- A robot's smoked visor laps over its white skull by 12 mm, and the white edge would show through. This part hides it.
- Heights are from the head's origin, 24 mm above the axis that it nods about and 2 mm behind it. The lap runs from z 84 to z 96, round the front half of the head.
- It is glued on the visor's outside, which is close to an ellipse: about 77 mm to each side and 96 mm ahead at z 84, 75 and 91 at z 96.
- Visor material: acrylic, 3 mm thick.
- No load but a wiping cloth.
- Ten a year, for indoor use.

Only an opaque strip of the right curve is needed. I make it 15 mm high, 3 mm more than the lap, and 2 mm thick, so that it reads as a raised brow.

The extra 3 mm hang below the lap, down to z 81. A strip that ends at z 84 with the skull hides the white edge only from level or above. The skull lies 3.2 mm behind the strip: from 30° below, about 1 mm of white would show, and the underside of the edge too. That line of sight climbs about 1 mm through the visor and 1.4 mm more to the back of the skull's 2 mm edge. That makes 2.4 mm, so 3 mm hide both.

Another strip carries this one on round the back of the head. I ask its designer to start it at z 81 too and make it 15 mm high, so that the two meet in one line.

Black acrylic is the same plastic as the visor. Both expand alike, and one adhesive suits both faces. The strip curves round the head and leans back at the same time, so a flat strip wouldn't lie on it. It is drape formed: a strip of 2 mm sheet is heated, pressed round a mould and trimmed to height. Vacuum forming would stretch a sheet from 153 mm across to some 270 mm round, and thin 3 mm to 1.7 mm or less.

The inside stands 0.1 mm off the visor for the adhesive. Like the visor, it stops 0.3 mm short of the head's widest line and leans in by 1.5° to leave its mould.

The model, in CadQuery:

```python
"""Visor rim. The raised edge along the brow."""

import math
import cadquery as cq

X, Y = cq.Vector(1, 0, 0), cq.Vector(0, 1, 0)


def polar(r, degrees):
    return r * math.cos(math.radians(degrees)), r * math.sin(math.radians(degrees))


SEAM = 0.3
DRAFT = 1.5
HEAD = [  # from the head's origin, the face toward -y: z, x from and to, y from and to, fullness (2 is an ellipse), y of the widest line
    (-62, -20, 20, -78, 10, 2, -30), (-52, -38, 38, -88, 40, 2, -15), (-35, -55, 55, -93, 62, 2.1, 0), (-12, -66, 66, -97, 80, 2.1, 0), (2, -70, 70, -105, 87, 2, 0), (20, -73, 73, -100, 93, 2.2, 0),
    (55, -76, 76, -98, 99, 2.3, 0), (85, -74, 74, -93, 103, 2.3, 0), (105, -68, 68, -81, 102, 2.2, 0), (122, -55, 55, -58, 93, 2.1, 12), (133, -36, 36, -28, 76, 2, 22), (138, -19, 19, 0, 56, 2, 27), (140, -7, 7, 19, 39, 2, 28)]
VISOR_SPAN = (17, 96)
VISOR_WALL = 3
BROW = 84
RIM_DROP = 3  # the strip hangs this far below the skull's edge, to hide it from below too
VISOR_RIM = 2


def bisect(values, x):
    """How many of the rising values are no greater than x."""
    return sum(v <= x for v in values)


def row_at(rows, z):
    """The row at a height, on curves that pass through the given rows and never overshoot them."""
    k = min(max(bisect([r[0] for r in rows], z) - 1, 0), len(rows) - 2)

    def slope(i, c):
        rates = [(b[c] - a[c]) / (b[0] - a[0]) for a, b in zip(rows[max(i - 1, 0):i + 1], rows[max(i - 1, 0) + 1:i + 2])]
        return 2 * rates[0] * rates[-1] / (rates[0] + rates[-1]) if rates[0] * rates[-1] > 0 else 0

    h = rows[k + 1][0] - rows[k][0]
    t = (z - rows[k][0]) / h
    return [(1 + 2 * t) * (1 - t) ** 2 * rows[k][c] + t * (1 - t) ** 2 * h * slope(k, c) + t * t * (3 - 2 * t) * rows[k + 1][c] + t * t * (t - 1) * h * slope(k + 1, c) for c in range(1, 7)]


def on_row(row, angle):
    """A point of a section; the angle runs from the front (0) over the outer side (90). Both halves lean in from the widest line by the draft."""
    x0, x1, y0, y1, n, mid = row
    c, s = polar(1, angle)
    r = (abs(s) ** n + abs(c) ** n) ** (-1 / n)
    y = (mid - y0 if c > 0 else y1 - mid) * r * c
    return (x0 + x1) / 2 + ((x1 - x0) / 2 - math.tan(math.radians(DRAFT)) * abs(y)) * r * s, mid - y


def skin_points(rows, z, angles, out=0):
    """Points of the skin at one height, moved out by a thickness."""
    here, below, above, found = row_at(rows, z), row_at(rows, z - 2), row_at(rows, z + 2), []
    for a in angles:
        run = cq.Vector(on_row(here, a + 0.5)) - cq.Vector(on_row(here, a - 0.5))
        flat = cq.Vector(run.y, -run.x, 0).normalized()
        rise = (cq.Vector(on_row(above, a)) - cq.Vector(on_row(below, a))).dot(flat) / 4
        found.append(cq.Vector(*on_row(here, a), z) + flat * (out * math.hypot(1, rise)))
    return found


def half_section(rows, z, out, gap=0):
    """The front half of a section, stopping short of the widest line by a gap."""
    points = skin_points(rows, z, [-90 + 11.25 * k for k in range(17)], out)
    way = Y * -1
    points[0], points[-1] = points[0] + way * gap, points[-1] + way * gap
    lean = X * math.tan(math.radians(DRAFT))
    step = abs(points[1].y - points[0].y)
    return cq.Edge.makeSpline(points, tangents=[(way + lean) * step, (lean - way) * step], parameters=list(range(17)), scale=False)


def stations(rows, z0, z1):
    """Heights at even steps along the skin."""
    fine = [z0 + (z1 - z0) * k / 200 for k in range(201)]
    edges, run = [row_at(rows, z)[:4] for z in fine], [0]
    for a, b in zip(edges, edges[1:]):
        run.append(run[-1] + math.hypot((z1 - z0) / 200, max(abs(u - v) for u, v in zip(a, b))))
    count = max(round(run[-1] / 5), 4)
    spots = [(min(bisect(run, run[-1] * k / count), 200), run[-1] * k / count) for k in range(count + 1)]
    return [fine[i - 1] + (fine[i] - fine[i - 1]) * (s - run[i - 1]) / (run[i] - run[i - 1]) for i, s in spots]


def half_shell(rows, z0, z1, out, wall):
    sections = []
    for z in stations(rows, z0, z1):
        outer, inner = (half_section(rows, z, o, SEAM) for o in (out, out - wall))
        sections.append(cq.Wire.assembleEdges([
            outer,
            cq.Edge.makeLine(outer.endPoint(), inner.endPoint()),
            inner,
            cq.Edge.makeLine(inner.startPoint(), outer.startPoint()),
        ]))
    return cq.Solid.makeLoft(sections)


rim = half_shell(HEAD, BROW - RIM_DROP, VISOR_SPAN[1], VISOR_WALL + VISOR_RIM + 0.2, VISOR_RIM)

result = cq.Workplane(obj=rim)
```
